Each fork of a driverless stacker needs a closed front end below its top plate, to lead it into pallets and hold a sensor. Two forks per truck: 720 a year.

The datum is the underside of the fork's top plate, on its middle line, where the side webs end. From there the top plate, at first 128 mm wide, runs 160 mm forward to a tip 70 wide. The webs are 8 mm thick, 164 mm apart inside and reach 52 mm down; the bend into the top plate has an 18 mm inside radius. A support leg, 120 wide, ends 50 mm behind the datum.

The sensor is an M18 x 1 barrel pointing forward, 16 mm below the datum, with a nut behind. Its face must not stick out.

It meets pallets at up to 0.3 m/s and carries no payload. Our press brake can't close a deep loop, so a separate cheek may finish one flank.

Only scrapes and knocks reach this part, so S235 does. It is a 6 mm strip on edge, laser cut, bent and welded under the top plate.

The front is 62 mm wide over its corners and stands 4 mm behind the tip, so the top plate meets a pallet first. The flanks widen at 18.5° to the webs' inner faces and lap 45 mm inside them for the weld. They end 5 mm in front of the leg. The underside rises from 52 mm deep at the webs to 32 mm at the front, so the fork also centres itself in height.

The left flank is complete. The right one stops 50 mm behind its front corner, which leaves the brake room for all three bends; the cheek is butt-welded there.

The laps' upper edges are cut 18 mm lower to clear the fork's bend. The sensor's thread is cut in the front wall, so the barrel can be screwed in until its face is sunk.

Left bare, the webs' 8 mm thick ends would stand square outside the flanks, where a pallet can catch. So the weld down each web's end, and on over the end of the bend, fills that step and is ground to 45°, which takes it 10 mm along the flank.

In front of the bend the flanks stand at full height: with the laps' cut carried on, a gap up to 18 mm high would stay open for about 50 mm. The top plate is also narrower than the flanks there, which alone would leave a hole beside it, 12 mm wide at the webs and 42 mm long. A three-cornered 6 mm plate, 18 mm wide and 48 mm long, closes it; it is welded to the flank and laps under the top plate's edge. This part carries the left one. The cheek's designer is asked for the same upper edge and the same plate on the right.

The model, in FreeCAD:

```python
"""Fork nose."""

import math
import FreeCAD as App
import Part
from FreeCAD import Vector

FORK_W = 180
FORK_T = 8
FORK_R = 18
FORK_NOSE = 160
NOSE_H, NOSE_ROOT, NOSE_T, NOSE_LAP, NOSE_BACK, TIP_HALF = 32, 52, 6, 45, 4, 35  # the nose's depth at its tip and at the webs


def outline(*points):
    """A polygon through its corners, whichever way round they go."""
    return Part.Face(Part.makePolygon([*points, points[0]]))


def shifted(points, distance):
    """A row of corners, moved to the left of its direction."""
    ways = [(b - a).normalize() for a, b in zip(points, points[1:])]
    moved = []
    for point, a, b in zip(points, ways[:1] + ways, ways + ways[-1:]):
        moved.append(point + Vector(-a.y - b.y, a.x + b.x, 0) * (distance / (1 + a.dot(b))))
    return moved


def rounded(points, radii):
    """The edges of a row of corners with their radii."""
    edges = []
    start = points[0]
    for a, corner, b, radius in zip(points, points[1:], points[2:], radii):
        to_a = (a - corner).normalize()
        to_b = (b - corner).normalize()
        angle = to_a.getAngle(to_b) / 2
        reach = radius / math.tan(angle)
        middle = corner + (to_a + to_b).normalize() * (radius / math.sin(angle) - radius)
        end = corner + to_b * reach
        edges.append(Part.LineSegment(start, corner + to_a * reach).toShape())
        edges.append(Part.Arc(corner + to_a * reach, middle, end).toShape())
        start = end
    edges.append(Part.LineSegment(start, points[-1]).toShape())
    return edges


def bent(points, radii, far, near=0):
    """The section of a bent strip, from near to far on the left of a row of corners with their radii."""
    turns = [math.copysign(1, (b - a).cross(c - b).z) for a, b, c in zip(points, points[1:], points[2:])]
    rows = [shifted(points, distance) for distance in (near, far)]
    near_radii, far_radii = [[radius - turn * distance for radius, turn in zip(radii, turns)] for distance in (near, far)]
    edges = rounded(rows[0], near_radii)
    edges.append(Part.LineSegment(rows[0][-1], rows[1][-1]).toShape())
    edges += rounded(rows[1][::-1], far_radii[::-1])
    edges.append(Part.LineSegment(rows[1][0], rows[0][0]).toShape())
    return Part.Face(Part.Wire(edges))


NOSE_ROW = [
    Vector(TIP_HALF - NOSE_BACK, FORK_NOSE - NOSE_BACK, 0),
    Vector(FORK_W / 2 - FORK_T, 4, 0),
    Vector(FORK_W / 2 - FORK_T, -NOSE_LAP, 0),
]
NOSE_WAY = NOSE_ROW[0] - NOSE_ROW[1]
NOSE_SEAM = NOSE_WAY.Length - 50  # a butt weld, since a brake can't close so deep a loop


def flank_cutter(*points):
    """A prism across the flank, from corners given along the flank and in height."""
    along = Vector(NOSE_WAY).normalize()
    across = along.cross(Vector(0, 0, 1))
    origin = NOSE_ROW[1] - across * FORK_W
    face = outline(*[origin + along * x + Vector(0, 0, z) for x, z in points])
    return face.extrude(across * (2 * FORK_W))


def nose_half():
    """Welded under the fork's tip and inside its web; side and underside lead into the pallet."""
    length = NOSE_WAY.Length
    section = bent([Vector(0, FORK_NOSE - NOSE_BACK, 0), *NOSE_ROW], [16, 16], -NOSE_T)
    half = section.extrude(Vector(0, 0, -NOSE_ROOT))
    half = half.cut(flank_cutter((-2 * NOSE_LAP, 0), (-2 * NOSE_LAP, -FORK_R), (-1, -FORK_R), (-1, 0)))  # only the lap passes under the fork's bend
    half = half.cut(flank_cutter((12, -NOSE_ROOT), (length - 22, -NOSE_H), (2 * length, -NOSE_H), (2 * length, -NOSE_ROOT)))
    # a welded plate closes the hole between the flank and the fork's top plate
    plate = outline(Vector(58, 2, 0), Vector(78, 2, 0), Vector(60.5, 58, 0)).extrude(Vector(0, 0, -NOSE_T))
    return half.fuse(plate).removeSplitter()


half = nose_half()
tip = half.cut(flank_cutter(
    (-2 * NOSE_LAP, -2 * NOSE_ROOT), (NOSE_SEAM, -2 * NOSE_ROOT), (NOSE_SEAM, NOSE_ROOT), (-2 * NOSE_LAP, NOSE_ROOT)
))
nose = tip.fuse(half.mirror(Vector(0, 0, 0), Vector(1, 0, 0))).removeSplitter()
# M18 x 1: the tip sensor lies sunk in it
nose = nose.cut(Part.makeCylinder(18 / 2, 10, Vector(0, FORK_NOSE - NOSE_BACK, -NOSE_H / 2), Vector(0, -1, 0)))

result = nose
Part.show(result)
```
